On the board of a drone's obstacle sensor one infrared receiver listens for echoes while four emitters flash beside it, so it needs a cover that lets in light only from a clear dome above and that also carries this dome. From the head's upright axis on the board's top face, the receiver needs a space of 8 × 6 mm, 5 mm high, centred at y −1; the dome sits 8.0 mm up, glued on a ring 5.4 mm across, and sends a 3.4 mm light pipe 2.9 mm down the axis. A clear window part crosses overhead with its underside at 6.2 mm and a 5.7 mm hole on the axis, and the head's cap above it has a 5.6 mm hole; the only loads are handling and parcel knocks.

The emitters are the problem: their light reaches the receiver across the board and also through the clear window part overhead. So the hood is an opaque box with a chimney that runs right through that window part.

The box is 10.6 × 8.4 mm, centred on the receiver at y −1, with 1.1 mm walls in black ABS. It is 6.1 mm high, which leaves the receiver its 5 mm and stays 0.1 mm under the window part.

The chimney stands on the head's axis, not on the box's centre. It is 5.4 mm across, passes through the window part into the cap's hole, and ends at 8.0 mm as the dome's seat. Its bore is 3.5 mm for the 3.4 mm pipe, with a chamfer at the top to guide it in.

It is moulded with the core from below and one pin for the bore, and glued to the board round its foot.

The part in CadQuery (millimetres):

```python
"""Receiver hood. Its chimney carries the dome through the clear window part, and keeps the emitters' own light off the receiver."""

import math
import cadquery as cq

WALL = 1.1
DRAFT = 1
RIB_DRAFT = 0.5
PLAY = 0.1
LEAD_IN = 0.3
HEAD_SEAM = 59.5
HEAD_TOP = 69
DOME_D = 5.4
HEAD_BOARD, HEAD_BOARD_Z = (24, 21, 1), HEAD_SEAM
HOOD = (10.6, 8.4, 6.1)
RECEIVER_Y = -1
PIPE_D = 3.4
DOME_SUNK = 0.5


def lean(height, angle=DRAFT):
    return abs(height) * math.tan(math.radians(angle))


def post(d, root, tip, draft=RIB_DRAFT):
    """A round post or core, d across at z = tip and wider at z = root."""
    return cq.Solid.makeCone(
        d / 2 + lean(tip - root, draft),
        d / 2,
        abs(tip - root),
        cq.Vector(0, 0, root),
        cq.Vector(0, 0, tip - root),
    )


def lead_in(d, mouth, way, size=LEAD_IN):
    """The chamfer at the mouth of a bore that runs up (1) or down (-1) from there."""
    return post(d - 2 * PLAY, mouth, mouth + way * (size + PLAY), 45)


HOOD_Z = HEAD_BOARD_Z + HEAD_BOARD[2]
DOME_SEAT = HEAD_TOP - DOME_SUNK


def hood_form(wall=0):
    length, width, height = HOOD
    oblong = cq.Sketch().rect(length - 2 * wall, width - 2 * wall).vertices().fillet(1.6 - wall)
    return (
        cq.Workplane("XY", origin=(0, RECEIVER_Y, 0))
        .placeSketch(oblong)
        .extrude(height - wall, taper=DRAFT)
    )


height, seat = HOOD[2], DOME_SEAT - HOOD_Z
hood = (
    hood_form()
    .union(cq.Workplane(obj=post(DOME_D, height, seat)))
    .cut(hood_form(WALL))
    .cut(cq.Workplane(obj=post(PIPE_D + PLAY, seat, height - WALL)))
    .cut(cq.Workplane(obj=lead_in(PIPE_D + PLAY, seat, -1)))
)

result = hood
```
